Job: join a bought drone motor to the plastic block at the end of an arm. One sits above the block and one below it, so 800 are needed a year.

Datum: motor axis, x outward along the arm, mm.

- Motor: 51 mm outside, base 34 mm across, four M3 threads on a 25 mm circle at 45° to x. It needs cooling air from below.
- Block: a flat face from x = −38 to 33, 56 mm wide, narrowing to 43 mm at the outer end. M3 threads at (−28, ±21) and (26.5, ±13.5). The arm's tube, 30 mm wide, runs 3 mm below the face and ends at x = 10. Beside the tube and beyond its end the block is hollow, with openings under the motor. Opposite each of the motor's screws the face has a 7 mm hole, 3 mm deep down to the tube.
- Motor leads pass a rubber bush at (−21, 0), whose collar is 14.6 mm across and stands 2.5 mm above the block. They end inside the arm in plugs 5 mm thick, which pass the bush's 9.5 mm bore one at a time. To be unplugged, they are drawn out with the speed controllers through a window in the arm's side.
- Load: 29 N of thrust, doubled for gusts, and 0.9 N m of torque.
- A motor must come off without cutting its leads.

Screwed straight to the block, the motor would need its screws driven from inside, where the arm's tube is in the way, and its heat and vibration would go into the plastic close round them. A plate spreads heat and vibration to four wider points and lets the motor come off as a unit.

It is routed from 2.5 mm phenolic laminate, level with the lead bush's collar. The outline stays within the block's face and narrows with it.

A 15 mm slot takes the collar and runs out through the inner edge, so the plate can be drawn off the leads sideways, once it is lifted clear of the block and the motor's screws are out. To take the motor away, its leads are unplugged outside the arm's window and drawn out through the bush; none is cut. Three windows, two of 20 × 7 mm and one of 8 × 14 mm, let air through from the hollow block.

The motor's four screws come from below through 3.4 mm holes. They have button heads, 1.65 mm high, which lie in the block's 3 mm deep holes. Of the block screws, the outer pair is countersunk, and the cones centre the plate. The inner pair has plain holes, so small errors in the block don't strain it. There is a 9 mm hole at the centre.

The part in build123d (millimetres):

```python
"""Motor plate."""

from math import cos, radians, sin, tan
from build123d import *

CLEAR = {2: 2.4, 3: 3.4, 4: 4.5, 6: 6.6}
SINK_D = 6.8
PRINT_PLAY = 0.4  # what the slot is wider than the lead bush's collar
PLATE = 2.5
WIRE_HOLE_AT = -21
WIRE_COLLAR_D = 14.6
PLATE_SCREWS_IN, PLATE_SCREWS_OUT, PLATE_RIM = [(-28, -21), (-28, 21)], [(26.5, -13.5), (26.5, 13.5)], 5
PLATE_VENTS = [((0, -18), (20, 7)), ((0, 18), (20, 7)), ((19, 0), (8, 14))]  # under the motor
SHAFT_HOLE = 9
MOTOR_PCD = 25  # the usual 4 x M3 motor base
MOTOR_SCREWS = [(MOTOR_PCD / 2 * cos(radians(a)), MOTOR_PCD / 2 * sin(radians(a))) for a in (45, 135, 225, 315)]


def outline(*corners):
    """A face through corners (x, y, radius)."""
    with BuildSketch() as face:
        with BuildLine():
            ends = []
            for before, (x, y, radius), after in zip(corners[-1:] + corners, corners, corners[1:] + corners):
                tip = Vector(x, y)
                back, ahead = (Vector(before[:2]) - tip).normalized(), (Vector(after[:2]) - tip).normalized()
                half = radians(back.get_angle(ahead)) / 2
                ends.append((tip + back * radius / tan(half), tip + ahead * radius / tan(half)))
                if radius:
                    ThreePointArc(ends[-1][0], tip + (back + ahead).normalized() * (radius / sin(half) - radius), ends[-1][1])
            for (_, start), (end, _) in zip(ends, ends[1:] + ends):
                Line(start, end)
        make_face()
    return face.sketch


def both_ends(half):
    """The corners of a whole outline, from those at negative y."""
    return [*half, *[(x, -y, r) for x, y, r in reversed(half)]]


(x0, y0), (x1, y1), rim = PLATE_SCREWS_IN[0], PLATE_SCREWS_OUT[0], PLATE_RIM
with BuildPart() as plate:
    with BuildSketch():
        add(outline(*both_ends([(x0 - rim, y0 - rim, rim), (6, y0 - rim, 20), (x1 + rim, y1 - rim + 0.5, rim)])))
        SlotCenterPoint((x0 - rim, 0), (WIRE_HOLE_AT, 0), WIRE_COLLAR_D + PRINT_PLAY, mode=Mode.SUBTRACT)
        for at, size in PLATE_VENTS:
            with Locations(at):
                RectangleRounded(*size, 3, mode=Mode.SUBTRACT)
    extrude(amount=PLATE)
    Hole(SHAFT_HOLE / 2)
    with Locations(*PLATE_SCREWS_IN, *MOTOR_SCREWS):
        Hole(CLEAR[3] / 2)
    with Locations((0, 0, PLATE)), Locations(*PLATE_SCREWS_OUT):
        CounterSinkHole(CLEAR[3] / 2, SINK_D / 2, counter_sink_angle=90)

result = plate.part
```
